Moulded covers on a robot need a fixing point that stands up from a flat steel plate. Take the cover's inner face at plate level as datum. The face leans inward by 5 degrees as it rises, and its M4 screw enters square to it, 40 mm up. The plate offers two M4 threads in line, 24 and 37 mm inward from the datum, reached by a screwdriver from straight above. If someone lifts the 45 kg robot by its shell, each of six fixings sees about 75 N, in any direction. Four go into each robot, which makes 8,000 a year, for dry indoor use.

An angle is all this needs: a foot on the plate and a riser that follows the cover's 5 degree lean, so the screw pulls flat faces together. It is laser cut from 4 mm steel, bent once and zinc plated, which needs no tool of its own at 8,000 a year.

The thickness comes from the thread. M4 tapped straight into 4 mm has between five and six turns, so no nut has to be held behind a closed cover. Strength follows: 75 N at 40 mm height, on the 14 mm wide foot less its screw hole, gives 3,000 N mm / 25 mm³, about 120 MPa.

The riser is long enough to leave metal above the thread. The foot is 44 mm long, with 4.5 mm clearance holes that take up small errors of position. Even at its top the leaning riser stays clear of a driver standing over the nearer screw.

The part in CadQuery (millimetres):

```python
"""Cover bracket."""

import math
import cadquery as cq

BRACKET_T = 4
COVER_LEAN, COVER_RISE, COVER_FOOT_SCREWS = 5, 40, [(0, -24), (0, -37)]
FOOT, WIDTH = 44, 14

lean = math.radians(COVER_LEAN)
sin, cos = math.sin(lean), math.cos(lean)
setback = BRACKET_T * (1 / cos + math.tan(lean))  # inside corner of the bend, back from the outside one
length = COVER_RISE + 7 + setback / 2  # leaning leg, along its outer face

# Folded sheet, with an inside radius of one thickness
bracket = (
    cq.Workplane("YZ")
    .polyline([
        (-FOOT, 0),
        (0, 0),
        (-length * sin, length * cos),
        (-length * sin - BRACKET_T * cos, length * cos - BRACKET_T * sin),
        (-setback, BRACKET_T),
        (-FOOT, BRACKET_T),
    ])
    .close()
    .extrude(WIDTH / 2, both=True)
    .edges(cq.selectors.NearestToPointSelector((0, -setback, BRACKET_T)))
    .fillet(BRACKET_T)
    .edges(cq.selectors.NearestToPointSelector((0, 0, 0)))
    .fillet(2 * BRACKET_T)
)

# Cover screw, square to the leaning leg
cover_screw = cq.Plane(
    origin=(0, -COVER_RISE * sin, COVER_RISE * cos), xDir=(1, 0, 0), normal=(0, cos, sin)
)
bracket = bracket.cut(cq.Workplane(cover_screw).circle(2).extrude(10, both=True))

# Foot screws
bracket = bracket.cut(
    cq.Workplane("XY").pushPoints(COVER_FOOT_SCREWS).circle(4.5 / 2).extrude(BRACKET_T)
)

result = bracket
```
